This housing holds a drone camera (4 g with the front cover) that gives off 0.5 W, and tilts between two fork legs. Datum: middle of the tilt axis; x right, y back, z up.

- Right: a motor cup 12.36 mm across goes in, end face at x 10.35; its 7 mm hub and shaft reach x 8.4.
- Left: a 4 × 7 × 2.5 mm bearing, outer face at x −12.3; a cable passes through it.
- Fork: inner faces at x ±12.6, closing in from y 8.5 to x ±10.2 at the crossbar, y 16.1.
- Stop: a 1 mm fork pin at radius 5.15 reaches x −11. Measured in the shell from +y toward +z, it must stop at 85° and 230°. A hand pushes with 5 N, 14 mm from the axis.
- Front cover: 22.4 × 28 mm, S0.8 screws at (x, z) = (±9.4, 8.7) and (±8.9, −7.5).
- Inside the back: two thermal pads at x 1.8, z 1.3 and 6; a sensor board 9 × 8.4 mm, centred at x 1, z −4.7.

300,000 a year.

Heat, two precise seats and a hard stop all fall on one thin part, so it is die-cast in aluminium A380 with 1 mm walls, and the seats are machined afterwards.

The tub matches the cover's 22.4 × 28 mm and goes 10 mm back from the axis. Collars 14 mm across end at x ±12.3, which leaves 0.3 mm to the fork. The right one takes the motor cup in a 12.4 mm bore, with 0.04 mm for the bond; the left one takes the bearing. Both are cast with 0.25 mm of stock.

The left collar also has a ring groove 1.7 mm wide for the pin. Two 1 mm ribs across it are the stops, and the push puts 5 × 14 / 5.15 = 13.6 N on them.

Each thermal pad gets a flat milled seat, and a raised panel on the back has eight cooling grooves. Four posts are tapped S0.8 for the cover. Collars and posts run on to the back wall, so the core draws forward.

The part in CadQuery (millimetres):

```python
"""Camera shell."""

import math
import cadquery as cq

ROLL_LEAN = 15  # with the camera level, the fork's pin stands this far past 180 degrees in the shell
PITCH_DOWN, PITCH_UP = -110, 35
SEAM = 0.3  # running gap between two links
BEARING_FIT = 0.005  # play of the bearing in its seat, which retaining compound fills
LEAD_IN = 0.3
STOCK = 0.25  # left on the cast seats
CORE_DRAFT, CAST_FILLET = 3, 0.5
CAST_WALL = 1
YOKE_SEAT = 12.4
MOTOR_L = 6.3
PITCH_CAP_Z = 0.45
POD_IN = 12.6
POD_OUT = 16.5
CAP_T = 0.3
CAP_FACE = POD_OUT - CAP_T
PITCH_FACE = CAP_FACE + PITCH_CAP_Z
IDLE_BEARING_D = 7
IDLE_LAND_D = 6.3
IDLE_SEAT = IDLE_BEARING_D + BEARING_FIT
STOP_R = 5.15
STOP_GROOVE_W = 1.7
STOP_PIN_D = 1
SHELL_W, SHELL_H, CHIN_W, WAIST_Z = 22.4, 28, 16, -4
RIM_Y, SHELL_BACK, SHELL_DRAFT = -1.3, 10, 2
BROW_R, CHIN_R, BACK_R = 5.5, 4.2, 3
SIDE_TUCK, CHIN_TUCK = 1, 1.8  # the walls draw in toward the back
COLLAR_D, COLLAR_OUT, MOTOR_COLLAR_IN, IDLE_COLLAR_IN, COLLAR_WINDOW_Y = 14, POD_IN - SEAM, 9.35, 8.5, -4
IDLE_BEARING_X, IDLE_RELIEF_X, GROOVE_FLOOR_X = -9.8, -9.4, -9.65
LEAD_HOLE, HUB_HOLE = 5, 9.5
COVER_POSTS, COVER_POST_D, COVER_POST_Y = ((9.4, 8.7), (8.9, -7.5)), 2.1, -2.8
POST_THREAD, POST_PITCH, POST_TAPPED, POST_DRILLED = 0.8, 0.2, 1.6, 2.4  # ISO 1501 S0.8, for the front cover's miniature screws
VENTS, VENT_PITCH, VENT_W, VENT_L = 8, 1.6, 0.8, 6.5  # grooves of the cooling panel on the back
PANEL_W, PANEL_H, PANEL_T, PANEL_Z = 14.2, 9.5, 0.3, -1
SHELL_FLOOR = SHELL_BACK - CAST_WALL
IMU_W = 9
IMU_H = 8.4
IMU_X = 1
IMU_Z = -4.7
HEAT_PAD_Z = (1.3, 6)
IMU_SEAT = 0.2  # two rails under the board
FLOOR_RIB_Z, FLOOR_RIB_H = sum(HEAT_PAD_Z) / 2, 0.25
CAMERA_SEAT_W, CAMERA_SEAT_H, CAMERA_SEAT_R = 12, 3.6, 1.5  # milled flat under each heat pad
CAMERA_SEAT_Y = SHELL_FLOOR + 0.2
FAR = 50  # beyond any piece
SIDES = (1, -1)


def tan(angle):
    return math.tan(math.radians(angle))


def across(y):
    """Workplane (x, z) that faces forward."""
    return cq.Workplane("XZ", origin=(0, y, 0))


def beside(x):
    """Workplane (y, z) that faces right."""
    return cq.Workplane("YZ", origin=(x, 0, 0))


def turned(*corners):
    """A solid of revolution about the pitch axis through corners (x, radius)."""
    return cq.Workplane("XY").polyline(corners).close().revolve(360, (0, 0, 0), (1, 0, 0))


def drafted(plane, d, length, taper):
    """A round boss or core of diameter d on the workplane, which narrows by the taper."""
    return (
        plane.circle(d / 2)
        .workplane(offset=length)
        .circle(d / 2 - abs(length) * tan(taper))
        .loft(ruled=True)
    )


def shell_rim(inset, y=RIM_Y):
    """The shell's outline at the depth y, inset from its outer faces."""
    deep = (y - RIM_Y) / (SHELL_BACK - RIM_Y)
    side, chin = SHELL_W / 2 - inset - deep * SIDE_TUCK, CHIN_W / 2 - 0.75 * inset - deep * CHIN_TUCK
    top = SHELL_H / 2 - inset - (y - RIM_Y) * tan(SHELL_DRAFT)
    half = [(chin, -top, CHIN_R - inset), (side, WAIST_Z + 0.15 * inset, 15 - inset), (side, top, BROW_R - inset)]
    corners = half + [(-u, v, radius) for u, v, radius in reversed(half)]
    face = cq.Face.makeFromWires(cq.Wire.makePolygon([cq.Vector(u, v, 0) for u, v, _ in corners], close=True))
    for u, v, radius in corners:
        corner = min(face.Vertices(), key=lambda vertex: (vertex.Center() - cq.Vector(u, v, 0)).Length)
        face = face.fillet2D(radius, [corner])
    return face.outerWire().moved(across(y).plane.location)


def shell_tub(inset):
    """The shell as a solid, inset from its outer faces."""
    tub = cq.Solid.makeLoft([shell_rim(inset), shell_rim(inset, SHELL_BACK - inset)], True)
    return cq.Workplane(obj=tub).faces(">Y").edges().fillet(BACK_R - inset)


POST_SPOTS = [(side * x, z) for x, z in COVER_POSTS for side in SIDES]


def stop_groove():
    """The ring groove of the left collar; its two ribs are the pitch stops"""
    deep = COLLAR_OUT + GROOVE_FLOOR_X
    groove = (
        drafted(beside(-COLLAR_OUT), 2 * STOP_R + STOP_GROOVE_W, deep, CORE_DRAFT)
        .cut(drafted(beside(-COLLAR_OUT), 2 * STOP_R - STOP_GROOVE_W, deep, -CORE_DRAFT))
        .faces(">X").edges().fillet(CAST_FILLET)
    )
    for side, pitch in zip(SIDES, (PITCH_UP, PITCH_DOWN)):
        groove = groove.cut(
            beside(-COLLAR_OUT)
            .transformed(rotate=(0, 0, 180 + ROLL_LEAN + pitch))
            .center(STOP_R, side * (STOP_PIN_D + CAST_WALL) / 2)
            .rect(STOP_R, CAST_WALL)
            .extrude(deep)
        )
    return groove


def idle_core():
    """The idle bearing's seat as it is cast, with its lead-in."""
    seat, deep = IDLE_BEARING_D / 2, COLLAR_OUT + IDLE_BEARING_X - STOCK
    return turned(
        (deep - COLLAR_OUT, 0),
        (deep - COLLAR_OUT, seat - STOCK - deep * tan(CORE_DRAFT)),
        (STOCK + LEAD_IN - COLLAR_OUT, seat - STOCK),
        (-COLLAR_OUT, seat + LEAD_IN),
        (-COLLAR_OUT, 0),
    )


def yoke_mouth():
    """The cone that chamfers the cast yoke seat where it opens."""
    bore, size = YOKE_SEAT - 2 * STOCK, LEAD_IN + STOCK
    return turned(
        (COLLAR_OUT - size - 0.1, 0),
        (COLLAR_OUT - size - 0.1, bore / 2 - 0.1),
        (COLLAR_OUT, bore / 2 + size),
        (COLLAR_OUT, 0),
    )


def shell_casting():
    radius, yoke_back = COLLAR_D / 2, PITCH_FACE - MOTOR_L

    # collars and posts run on to the back wall, so that the core draws
    lean = COLLAR_D * tan(1.2)
    fittings = (
        beside(0)
        .polyline([(0, -radius), (SHELL_BACK, -radius - 0.3), (SHELL_BACK, radius + 0.3), (0, radius)])
        .close()
        .extrude(COLLAR_OUT, both=True)
        .intersect(shell_tub(CAST_WALL / 2))
        .union(beside(0).circle(radius).extrude(COLLAR_OUT, both=True))
        .cut(
            cq.Workplane("XY")
            .polyline([
                (MOTOR_COLLAR_IN - lean, COLLAR_D), (lean - IDLE_COLLAR_IN, COLLAR_D),
                (-lean - IDLE_COLLAR_IN, -COLLAR_D), (MOTOR_COLLAR_IN + lean, -COLLAR_D),
            ])
            .close()
            .extrude(FAR, both=True)
        )
    )

    posts = cq.Workplane("XY")
    for spot in COVER_POSTS:
        posts = posts.union(drafted(across(RIM_Y).center(*spot), COVER_POST_D, RIM_Y - SHELL_BACK, -1))
    posts = posts.intersect(shell_tub(CAST_WALL / 2))
    for spot in COVER_POSTS:
        posts = posts.union(drafted(across(RIM_Y).center(*spot), COVER_POST_D, RIM_Y - COVER_POST_Y, 1))

    shell = shell_tub(0).cut(shell_tub(CAST_WALL))
    # rebate for the front cover
    shell = shell.cut(cq.Workplane(obj=cq.Solid.extrudeLinear(shell_rim(0.65), [], cq.Vector(0, 0.4, 0))))
    shell = shell.union(fittings.add(posts).add(posts.mirror("YZ")))
    for side in SIDES:  # tabs that locate the front cover
        shell = shell.union(cq.Workplane("XY").box(5, 1.2, 0.7).translate((0, RIM_Y + 0.1, side * (SHELL_H / 2 - 0.6))))
    for side in SIDES:
        shell = shell.union(
            cq.Workplane("XY").box(1.6, 2 * IMU_SEAT, IMU_H - 1).translate((IMU_X + side * IMU_W / 4, SHELL_FLOOR, IMU_Z))
        )
    # rib across the floor, between the heat pads
    shell = shell.union(
        cq.Workplane("XY").box(2 * IDLE_COLLAR_IN, 2 * FLOOR_RIB_H, CAST_WALL).translate((0, SHELL_FLOOR, FLOOR_RIB_Z))
    )

    shell = shell.cut(stop_groove()).cut(idle_core()).cut(yoke_mouth())
    shell = shell.cut(drafted(beside(COLLAR_OUT), YOKE_SEAT - 2 * STOCK, yoke_back + STOCK - COLLAR_OUT, CORE_DRAFT))
    # the window in which the pitch rotor shows
    shell = shell.cut(
        cq.Workplane("XY").box(FAR, FAR, FAR)
        .translate((yoke_back + STOCK + FAR / 2, COLLAR_WINDOW_Y - FAR / 2, 0))
    )

    # cooling panel
    panel = across(SHELL_BACK).center(0, PANEL_Z).rect(PANEL_W, PANEL_H).extrude(-PANEL_T).edges("|Y").fillet(1)
    vents = (
        across(SHELL_BACK).center(0, PANEL_Z)
        .rarray(VENT_PITCH, 1, VENTS, 1)
        .slot2D(VENT_L, VENT_W, 90)
        .extrude(-PANEL_T)
    )
    return shell.union(panel.cut(vents))


shell = (
    shell_casting()
    .cut(beside(PITCH_FACE - MOTOR_L).circle(YOKE_SEAT / 2).extrude(MOTOR_L))
    .cut(beside(IDLE_BEARING_X).circle(IDLE_SEAT / 2).extrude(-FAR))
    .cut(beside(IDLE_RELIEF_X).circle(IDLE_LAND_D / 2).extrude(-FAR))
    .cut(beside(0).circle(LEAD_HOLE / 2).extrude(-FAR))
    .cut(beside(0).circle(HUB_HOLE / 2).extrude(FAR))
    .cut(
        across(CAMERA_SEAT_Y)
        .pushPoints([(0, z) for z in HEAT_PAD_Z])
        .rect(CAMERA_SEAT_W, CAMERA_SEAT_H)
        .extrude(CAST_WALL)
        .edges("|Y")
        .fillet(CAMERA_SEAT_R)
    )
    .cut(across(COVER_POST_Y).pushPoints(POST_SPOTS).circle((POST_THREAD - POST_PITCH) / 2).extrude(-POST_DRILLED))
    .cut(across(COVER_POST_Y).pushPoints(POST_SPOTS).circle(POST_THREAD / 2).extrude(-POST_TAPPED))
)

result = shell
```
